- Side plate of a manipulator's forearm. Two of them, 72 mm apart, make a fork.
- Origin on the wrist axis, x toward the hand, y up.
- Root: a cross plate of weldable aluminium between the pair, from x = −239 to −224 and y = −40 to 40.
- 30 mm pins: wrist at (0, 0), wrist cylinder at (−200, 70).
- The hand swings 45 degrees each way. Its drive, 90 mm across and so wider than the gap, begins 62 mm from the wrist axis.
- Loads on the pair: 8.2 kN from the cylinder, and 1.36 kN across the hand, 331 mm beyond the wrist.
- Working depth 1,000 m in the sea.
- Make 12 a year; keep them light.

The root sees 1.36 kN × (331 + 239) mm = 0.78 kN·m, half of it in each cheek. If only the 80 mm beside the cross plate works, a 12 mm plate sees 30 MPa. Welded 6061 still bears about 110. The cylinder's pin presses with 4.1 kN / (30 × 12) = 11 MPa.

The shape follows the two pins. At the root the cheek is 148 mm deep, to reach the cylinder's pin with 15 mm of metal above its hole. It then slopes down to a 56 mm nose round the wrist. The nose ends 28 mm past the axis, well inside the 62 mm at which the hand's drive sweeps by.

A window between the pins removes metal from the middle, where bending needs it least.

Laser cutting gives outline and window. The pin holes are reamed through both cheeks once the fork is welded, so that they line up, and the fork is then anodised.

The model, in OpenSCAD:

```openscad
// Forearm cheek. Its origin is the wrist's axis.

$fn = 180;

PLATE = 12;
OUTPUT_T = 21;
PIN = 30;
ELBOW_FACE = 70;
ROLL_L = 120;
FOREARM = 450;
WRIST_ANCHOR = [-200, 70];

FOREARM_ROOT = ELBOW_FACE + ROLL_L + OUTPUT_T - FOREARM;

function unit(v) = v / norm(v);

// The arc of radius r that rounds corner p between its neighbours.
function corner_arc(before, p, after, r) =
    let (
        u = unit(before - p),
        v = unit(after - p),
        half = acos(u * v) / 2,
        inward = unit(u + v),
        centre = p + inward * r / sin(half),
        middle = atan2(-inward.y, -inward.x),
        sweep = (u.x * v.y - u.y * v.x < 0 ? 1 : -1) * (180 - 2 * half),
        steps = ceil(abs(sweep) / 360 * $fn)
    )
    [for (i = [0:steps])
        let (a = middle + sweep * (i / steps - 0.5))
        centre + r * [cos(a), sin(a)]];

// A polygon; each corner is [x, y, radius].
module outline(corners) {
    n = len(corners);
    xy = [for (c = corners) [c.x, c.y]];
    polygon([for (i = [0:n - 1])
        each corner_arc(xy[(i + n - 1) % n], xy[i], xy[(i + 1) % n], corners[i].z)]);
}

module holes(d, places) {
    for (p = places)
        translate(p) circle(d = d);
}

module cheek() {
    linear_extrude(PLATE)
        difference() {
            outline([
                [FOREARM_ROOT, -48, 5],
                [28, -28, 26],
                [28, 28, 26],
                [-75, 28, 60],
                [WRIST_ANCHOR.x + 10, 100, 30],
                [FOREARM_ROOT, 100, 30]
            ]);
            outline([
                [-195, -20, 10],
                [-85, -14, 8],
                [-85, 6, 8],
                [-160, 45, 12],
                [-195, 25, 10]
            ]);
            holes(PIN, [[0, 0], WRIST_ANCHOR]);
        }
}

cheek();
```
